Two of these tubes link a laboratory bath with its rear hose ports, one for supply and one for return; that makes 5,000 a year. Positions: x forward from the cabinet's rear face, z up from the deck.

- Rear end at x -15.7, z 14.2 mm, pointing backwards and 9° upwards, in a 12.8 mm socket 5 mm deep, to be welded.
- Lower end pointing straight down at x 117. For supply it passes a 12.9 mm hole in the pump's cover, whose underside is at z -70.5, and must end inside the pump's outlet channel. For return it must stay below the lowest liquid level, z -63.
- Between them the tube rests on a rim at z 3.5. It passes a 1.5 mm stainless plate with its top at z 2.5, and is welded to it all round.
- Plastic above the tube leaves a channel of 16.7 mm diameter.
- Flow 10 L/min, 0.3 bar, -40 to 200 °C; water, glycol, alcohol, silicone oil.

The welds to socket and plate, and the range of liquids, call for 304 stainless. One continuous bent tube avoids an elbow joint in the hot zone.

The sockets and holes suit 12.7 mm tube. With a 0.9 mm wall the bore is 10.9 mm, and 10 L/min flows at 1.8 m/s, a velocity pressure of only 0.016 bar. The pressure hardly loads the wall; its thickness serves bending and welding.

There are two bends in one plane, 9° near the port and 90° down into the bath, both at 25 mm radius, about two diameters. The middle run's axis is at z 9.85, so the tube lies on the rim with 2 mm of air to the plastic round it. The large bend starts above the plate and passes through it, which keeps the tube low.

The lower end is at z -72. That is 1.5 mm past the pump cover's underside and 9 mm below the lowest liquid, so one shape serves both supply and return.

CAD program (CadQuery, mm):

```python
"""Port tube. Here z is measured up from the bench, so the deck is at z 500."""

from math import cos, radians, sin, tan
import cadquery as cq

DECK_Z = 500
SHEET_T = 1.5
STOP_T = 1
PLATE_Z = DECK_Z + STOP_T
PLATE_TOP = PLATE_Z + SHEET_T
RISER_T = 1
PORT_TUBE = (12.7, 0.9, 25)
PORT_Y = 42
PORT_TILT = 9
PORT_DROP_X = 117
PORT_Z = PLATE_TOP + RISER_T + PORT_TUBE[0] / 2  # the tubes lie on the riser's rim
PORT_X = 12
NIPPLE_AT = 23
NIPPLE_SOCKET = 5
POST_L = 70
COVER_Z = PLATE_Z - POST_L - SHEET_T


def along_port(distance):
    """Point (x, z) on the tilted port axis, measured outward from the bend's corner."""
    a = radians(PORT_TILT)
    return PORT_X - distance * cos(a), PORT_Z + distance * sin(a)


def port_path():
    radius = PORT_TUBE[2]
    setback = radius * tan(radians(PORT_TILT / 2))
    return (
        cq.Workplane("XZ", origin=(0, PORT_Y, 0))
        .moveTo(*along_port(NIPPLE_AT + NIPPLE_SOCKET))
        .lineTo(*along_port(setback))
        .tangentArcPoint((PORT_X + setback, PORT_Z), relative=False)
        .lineTo(PORT_DROP_X - radius, PORT_Z)
        .tangentArcPoint((PORT_DROP_X, PORT_Z - radius), relative=False)
        .lineTo(PORT_DROP_X, COVER_Z - 1.5)
    )


d, wall = PORT_TUBE[:2]
x, z = along_port(NIPPLE_AT + NIPPLE_SOCKET)
mouth = cq.Plane(
    origin=(x, PORT_Y, z),
    xDir=(0, 1, 0),
    normal=(cos(radians(PORT_TILT)), 0, -sin(radians(PORT_TILT))),
)

result = cq.Workplane(mouth).circle(d / 2).circle(d / 2 - wall).sweep(port_path())
```
